- Keeps a hand lever shut on a drone's folding arm. A finger releases it, and it must snap home by itself as the lever closes.
- Datum: the axis of its 4 mm pivot pin in the lever; x and y lie across the pin.
- It must hook a fixed 4 mm pin at (0, 15).
- It works in a slot 20.4 mm high. The slot's end wall stands at x = 10, from y = −7 to y = 9, and above it the way is free; the lever's open end is at x = −20.
- A spring, 5.4 mm across, presses it toward −x with 34 N at (8.3, 5.2).
- Release should take about 6 N.
- The user must see at a glance whether it is latched.
- Exposed to rain, mud and pesticide; 1,200 a year.

The spring turns the catch with 34 × 5.2 = 177 N mm. A finger tail that reaches 35 mm from the pivot, 15 mm beyond the lever's end, lets about 6 N release it.

The hook's nose passes 1.6 mm beyond the fixed pin's middle. A 14° swing carries it clear of the pin's far edge. The nose is sloped outside, so the pin pushes it aside as the lever closes. Behind the pivot, two corners of its back meet the slot's end wall in turn and limit the swing both ways.

The whole shape is one profile, 20 mm high, with a single 4.1 mm hole. It is milled from 6061-T6 plate, which is strong enough for the spring's 34 N. The hook must also bear a pull on the lever while it is latched: 200 N there bends its neck, 3.9 × 20 mm, with 200 × 5.2 = 1,040 N mm, or about 21 MPa against a yield of 240 MPa. Red anodising resists the wet and makes the catch easy to see.

The model, in build123d:

```python
"""Lock catch. Hooks the keeper pin; two corners of its back meet the end wall of the lever's slot and stop it both ways."""

import math
from build123d import *

KEEPER_PIN = (-38, -42)
CATCH_PIN = (-38, -57)
CATCH_H = 20
CATCH_BACK = 10
CATCH_SEAT = 8.3
CUT = Mode.SUBTRACT


def tan(angle):
    return math.tan(math.radians(angle))


def outline(points):
    """A sketch through corners (u, v) or (u, v, radius)."""
    if sum(a[0] * b[1] - a[1] * b[0] for a, b in zip(points, [*points[1:], points[0]])) < 0:
        points = points[::-1]
    with BuildSketch() as sketch:
        Polygon(*[p[:2] for p in points], align=None)
        for p in points:
            if len(p) > 2 and p[2]:
                fillet(sketch.vertices().sort_by_distance((*p[:2], 0))[0], p[2])
    return sketch.sketch


def prism(shape, start, end, plane=Plane.XY, mode=Mode.ADD, draft=0):
    """Extrudes an outline along the plane's normal; with draft it narrows toward its end."""
    face = (plane.offset(start) * (outline(shape) if isinstance(shape, list) else shape)).faces()
    way = plane.z_dir * math.copysign(1, end - start)
    return extrude([f if f.normal_at().dot(way) > 0 else -f for f in face], abs(end - start), dir=way, taper=draft, mode=mode)


def rod(d, a, b, mode=Mode.ADD, end_d=None):
    """A cylinder from a to b; with end_d a cone."""
    way = Vector(b) - Vector(a)
    plane = Plane(a, z_dir=way)
    return add(Solid.make_cone(d / 2, end_d / 2, way.length, plane) if end_d else Solid.make_cylinder(d / 2, way.length, plane), mode=mode)


def post(d, at, z0, z1, mode=Mode.ADD, draft=0):
    """An upright cylinder; with draft it narrows toward z1."""
    return rod(d, (*at, z0), (*at, z1), mode, d - 2 * abs(z1 - z0) * tan(draft) if draft else None)


reach = KEEPER_PIN[1] - CATCH_PIN[1]
with BuildPart() as catch:
    prism([(CATCH_BACK, -6), (CATCH_SEAT, 1.5, 3), (CATCH_SEAT, 8), (7, 12, 3), (6.6, reach + 5.3, 1), (2, reach + 5.3, 1), (-1.6, reach + 2),
           (3, reach + 2.6, 2.05), (3, 9, 3), (-6, 5, 6), (-22, 2, 6), (-33, 9, 1.5), (-35, -6, 2)], -CATCH_H / 2, CATCH_H / 2)
    post(4.1, (0, 0), -CATCH_H, CATCH_H, CUT)

result = catch.part
```
